Needed: the swinging pawl of a turntable's end stop, 1,500 a year. It hangs on the turntable and meets a fixed post on the base just after half a turn, from either side. The post pushes it over until it rests on a cheek of its holder, and there the turntable stops.

Distances are from the pivot, which lies 194 mm from the turning axis:
- pivot pin 15.96 mm in diameter, in a slot 16 mm high;
- the slot's two cheeks are flat, 16 mm from the pivot's centre and 28° to either side of the radial line, and support the pawl out to about 51 mm;
- the post, with its rubber, stands between radii 262 and 314 mm from the turning axis, so it is struck some 78 mm from the pivot.

The drive's peak presses with 19 kN there. Oil mist. A runaway at full speed may bend the pawl.

The pawl works as a beam: the post pushes at 78 mm, the cheek supports it near its end, which I take as 46 mm, and the pin holds its tail. The cheeks lie 16 mm from the pivot's centre, so a body 32 mm wide rests flat on them at 28°.

In 15 mm plate that gives a section modulus of 2,560 mm³. The 19 kN with 32 mm of overhang bends it to 237 MPa, so I choose 42CrMo4. The pin sees about 13 kN, or 54 MPa of pressure in the hole. The 15 mm also leaves 1 mm of play in the slot, so the pawl swings freely.

From 54 mm on it tapers to 14 mm at the tip, since the bending falls off toward the end. The tip reaches 100 mm from the pivot, well past the near edge of the post.

The outline is plain, so the laser cuts it. Only the pivot hole needs accuracy and is reamed to 16 mm. Tumbling and blackening finish it.

The model, in CadQuery:

```python
"""J1 stop dog."""

import cadquery as cq

DOG_THICK = 15
DOG_HALF = 16
DOG_PIN_D = 16
DOG = [(1 - DOG_HALF, DOG_HALF), (54, DOG_HALF), (100, 7), (100, -7), (54, -DOG_HALF), (1 - DOG_HALF, -DOG_HALF)]

result = (
    cq.Workplane("XY")
    .polyline(DOG)
    .close()
    .extrude(DOG_THICK)
    .edges("|Z and (not (<X or >X))").fillet(20)
    .edges("|Z and >X").fillet(6)
    .edges("|Z and <X").fillet(15)
    # pivot
    .faces(">Z").workplane(origin=(0, 0, 0))
    .hole(DOG_PIN_D)
)
```
